The suction tube of a picking robot hangs from the arm's flange by this part, which also closes the tube's top against 0.8 bar of vacuum. From the flange face, z pointing away from the arm, the flange has a 31.5 mm recess 6 mm deep, four M6 threads on a 50 mm circle and, midway between two of them, a 6 mm pin hole on the same circle; a 5 mm plate with a 31.8 mm hole is clamped in between. The tube begins at z = 13, is 28 mm outside and 20 mm inside for its first 25 mm, then 18 mm, and has three evenly spaced holes for M3 countersunk screws 8 mm below its end; a spring inside pushes up with 8 N against a face at z = 37. Allow for a sideways load of 9 N at z = 254. The pin is bought, with a 6 mm relieved head and a 5 mm shank, and the yearly need is 1,000.

Everything here lies on one axis except a few holes, so the part is turned from 6061-T6. It stays solid, which closes the tube with no plug.

A 31.44 mm pilot, 10 mm high, passes the 5 mm plate and enters the recess by 5 mm, 1 mm short of its floor. The 63 mm disc below it is 8 mm thick and takes the four screws. The pin's shank is pressed into it, and its relieved head only sets the angle.

A 19.94 mm spigot runs 24 mm into the tube and ends as the spring's upper seat. The sideways load bends its root with 9 N x 0.241 m = 2.2 N m, about 3 MPa.

The O-ring groove lies 18 mm down, past the M3 threads, so the screw holes stay outside the vacuum. It is 1.55 mm deep and squeezes a 2 mm cord by a fifth. On its way in the ring slides over the tube's three screw holes and springs out into them by up to 0.4 mm, so sharp edges there can cut it. The tube's designer is asked to round the three holes' edges in the bore to a radius of 0.5 mm, which is more than the ring springs out.

The part in FreeCAD (millimetres):

```python
"""Tool adapter. Here z points toward the arm, and the flange face lies at z = -105."""

import math

import FreeCAD as App
import Part
from FreeCAD import Vector

FLANGE_FACE = 105
LEAD = 0.5  # lead-in chamfers
SLIP = 0.03  # a side, off a spigot
PIN_GRIP = 0.02  # a pressed dowel's hole is reamed so much under size
HUB_PIN_STEP = 1  # the pin's shank is so much thinner than its head, which is caught between adapter and flange
PITCH = {2: 0.4, 2.5: 0.45, 3: 0.5, 4: 0.7, 5: 0.8, 6: 1, 8: 1.25}
CLEAR = {2: 2.4, 2.5: 2.9, 3: 3.4, 4: 4.5, 6: 6.6, 8: 9}
FLANGE_NOSE_R = 31.5
FLANGE_BOLT_R = 25
FLANGE_RECESS_R = 15.75
FLANGE_RECESS = 6
FLANGE_PIN = 6
BRACKET_T = 5
ADAPTER_TOP = -FLANGE_FACE - BRACKET_T
ADAPTER_T, ADAPTER_NOSE, ADAPTER_SCREW_AT, ADAPTER_SEAL_AT, ADAPTER_SCREW_ANGLES = 8, 24, 8, 18, (30, 150, 270)
TUBE_TOP = ADAPTER_TOP - ADAPTER_T
TUBE_R = 14
TUBE_BORE_R = 10
SEAL_DEPTH = 1.55
SEAL_WIDTH = 2.65


def polar(r, angle, z=0):
    return Vector(r * math.cos(math.radians(angle)), r * math.sin(math.radians(angle)), z)


def spaced(count):
    return [(k + 0.5) * 360 / count for k in range(count)]


def tapped(at, along, thread, length):
    pitch = PITCH[thread]
    core = Part.makeCylinder((thread - pitch) / 2, length + 2.5 * pitch, at, along)
    return plain(at, along, thread, length).fuse(core)


def plain(at, along, d, depth):
    return Part.makeCylinder(d / 2, depth + 0.2, at - along * 0.2, along)


def turned(points):
    """A body of revolution about z from its half section of (radius, height)."""
    section = Part.makePolygon([Vector(r, 0, z) for r, z in points + points[:1]])
    return Part.Face(section).revolve(Vector(0, 0, 0), Vector(0, 0, 1), 360)


TOOL_BOLT_SPOTS = [polar(FLANGE_BOLT_R, a, ADAPTER_TOP) for a in spaced(4)]
TOOL_PIN_SPOT = polar(FLANGE_BOLT_R, 0, ADAPTER_TOP)
TUBE_SPIGOT_R = TUBE_BORE_R - SLIP
ADAPTER_PILOT_R, ADAPTER_PILOT_TOP = FLANGE_RECESS_R - SLIP, -FLANGE_FACE + FLANGE_RECESS - 1
ADAPTER_OUTLINE = [(0, TUBE_TOP - ADAPTER_NOSE), (TUBE_SPIGOT_R - 1, TUBE_TOP - ADAPTER_NOSE), (TUBE_SPIGOT_R, TUBE_TOP - ADAPTER_NOSE + 1), (TUBE_SPIGOT_R, TUBE_TOP),
                   (FLANGE_NOSE_R - LEAD, TUBE_TOP), (FLANGE_NOSE_R, TUBE_TOP + LEAD), (FLANGE_NOSE_R, ADAPTER_TOP - LEAD), (FLANGE_NOSE_R - LEAD, ADAPTER_TOP),
                   (ADAPTER_PILOT_R, ADAPTER_TOP), (ADAPTER_PILOT_R, ADAPTER_PILOT_TOP - LEAD), (ADAPTER_PILOT_R - LEAD, ADAPTER_PILOT_TOP), (0, ADAPTER_PILOT_TOP)]
DOWN = Vector(0, 0, -1)
ADAPTER_HOLES = ([plain(p, DOWN, CLEAR[6], ADAPTER_T + 0.5) for p in TOOL_BOLT_SPOTS]
                 + [plain(TOOL_PIN_SPOT, DOWN, FLANGE_PIN - HUB_PIN_STEP - PIN_GRIP, ADAPTER_T + 0.5)]
                 + [tapped(polar(TUBE_SPIGOT_R, a, TUBE_TOP - ADAPTER_SCREW_AT), polar(-1, a), 3, 5.5) for a in ADAPTER_SCREW_ANGLES])


def seal_groove(z):
    base = Vector(0, 0, z - SEAL_WIDTH / 2)
    outer = Part.makeCylinder(TUBE_R, SEAL_WIDTH, base)
    return outer.cut(Part.makeCylinder(TUBE_SPIGOT_R - SEAL_DEPTH, SEAL_WIDTH, base))


part = turned(ADAPTER_OUTLINE)
part = part.cut(seal_groove(TUBE_TOP - ADAPTER_SEAL_AT))
for hole in ADAPTER_HOLES:
    part = part.cut(hole)

result = part.removeSplitter()
Part.show(result)
```
